A 1.25 mm cable enters a tilting camera head through a fixed hollow metal axle and is twisted there each time the head moves, over 185° in all. This liner must keep it off the metal for 1,000 flight hours of dry running. Heights are from the pod's inner face, outward positive: the axle's bore is 5.0 mm from -3.2 to 1.0, then 8.0 mm to the axle's outer face at 2.5, and the head's interior starts at -3.5. Outside, the cable arrives from a loose loop, nearly at right angles to the bore. Its plug, 3 x 1.4 mm in section, must pass lengthwise with wires beside it. Quantity: 1,200 a year.

The cable rubs and turns at two edges, one at each end of the bore, so the liner has to cover both. Acetal slides well without grease and turns cleanly in small sizes.

The shank is 5.06 mm, a light press in the 5.0 mm bore. It runs to -3.5 mm, which is 0.3 mm beyond the axle's end, so the cable leaves over plastic and not over a metal rim. A 0.3 mm chamfer breaks that inner lip.

At the outer end a 7.8 mm head, 1.5 mm thick, sits in the counterbore and stops the liner from creeping inwards. Its mouth flares to 6 mm, because the loop arrives there almost sideways.

The bore is turned to 4.0 mm and closes to about 3.94 mm once pressed in, which still passes the plug with its wires. The remaining wall is about 0.5 mm. Wear of the cable's jacket must be tested.

The model, in build123d:

```python
"""Idler bush."""

from functools import cache
from build123d import *

POD_X = 25.2  # inner faces of the pods
MF106 = (6, 10, 3)
CABLE_BORE = 4  # a JST SUR plug, 3 x 1.4 across, passes lengthwise with its wires beside it
BASE_TOP = 2.5
IDLER_BORE = 5
BUSH_BORE, BUSH_GRIP, BUSH_HEAD_D, BUSH_SEAT, BUSH_MOUTH, BUSH_LIP = CABLE_BORE, 0.06, 7.8, 1, 6, 0.3
HEAD_W = 49.4
HEAD_SIDE = HEAD_W / 2 - POD_X


def broken(outline):
    """Corners (diameter, z) or (diameter, z, chamfer) of a turned piece, as points (radius, z)."""
    points, result = [Vector(c[0] / 2, c[1]) for c in outline], []
    for i, (corner, point) in enumerate(zip(outline, points)):
        neighbours = (points[i - 1], points[(i + 1) % len(points)])
        result += [point + (n - point).normalized() * corner[2] for n in neighbours] if len(corner) > 2 else [point]
    return [(p.X, p.Y) for p in result]


def half_section(outline):
    with BuildSketch(Plane.XZ) as section:
        Polygon(*broken(outline), align=None)
    return section.sketch


BUSH_END = HEAD_SIDE - MF106[2]
IDLER_BUSH = [(BUSH_HEAD_D, BASE_TOP), (BUSH_HEAD_D, BUSH_SEAT), (IDLER_BORE + BUSH_GRIP, BUSH_SEAT), (IDLER_BORE + BUSH_GRIP, BUSH_END, 0.15),
              (BUSH_BORE, BUSH_END, BUSH_LIP), (BUSH_BORE, BASE_TOP, (BUSH_MOUTH - BUSH_BORE) / 2)]


@cache
def make_idler_bush():
    """Lines the axle's bore and stands proud of its end, so that the harness turns on acetal and touches no metal edge."""
    with BuildPart() as bush:
        revolve(half_section(IDLER_BUSH), Axis.Z)
    return bush.part


result = make_idler_bush()
```
